This pad is the soft core of a gripper's fingertip, between a rigid body and a grip tape. The body ends in a flat face, 40 mm high and 20 mm wide. A 4.6 mm bore opens in this face at mid height, 6.75 mm to one side of the middle; a fixed post ends 1 mm inside it, and must stay free of the body or the fingertip misreads its force. The tape is 20 mm wide and 1.8 mm thick with its pimples; it runs off the body's top, round the pad and back along the underside, and must lie without a step. As the finger moves, objects touch the tip anywhere from straight ahead to nearly square to the finger, and the distance from the middle of the body's face to the contact should stay the same. Grip forces are about 3 N, with 10 N at most in measured use. It works in a dry laboratory; four are needed a year.

A half disc answers both the tape and the contact. Its radius of 20 mm is half the height of the body's face, so the curve runs into the top and the underside without a step. Its centre lies on that face, so the surface is equally far from it at every angle of contact.

Foam yields to the object and spreads the grip over a patch instead of a line, while the tape gives the friction and takes the wear. The pad is 20 mm thick, as wide as body and tape.

The outline is flat, so a laser cuts it from foam sheet of that thickness and no mould is needed. The straight side is glued to the body, and the tape then holds the pad round its whole curve. The glue is spread thinly and kept 3 mm clear of the bore's edge, since glue that ran in would bond the post to the body.

The model, in OpenSCAD:

```openscad
// Pad. The origin is at mid height of the straight side, but on one flat side of the pad: Z runs from there across the width, and X out toward the nose.

$fn = 96;

TIP_R = 20;
TIP_HALF = 10;

module half_disc(r) {
    intersection() {
        circle(r);
        translate([0, -r]) square([r, 2 * r]);
    }
}

linear_extrude(2 * TIP_HALF) half_disc(TIP_R);
```
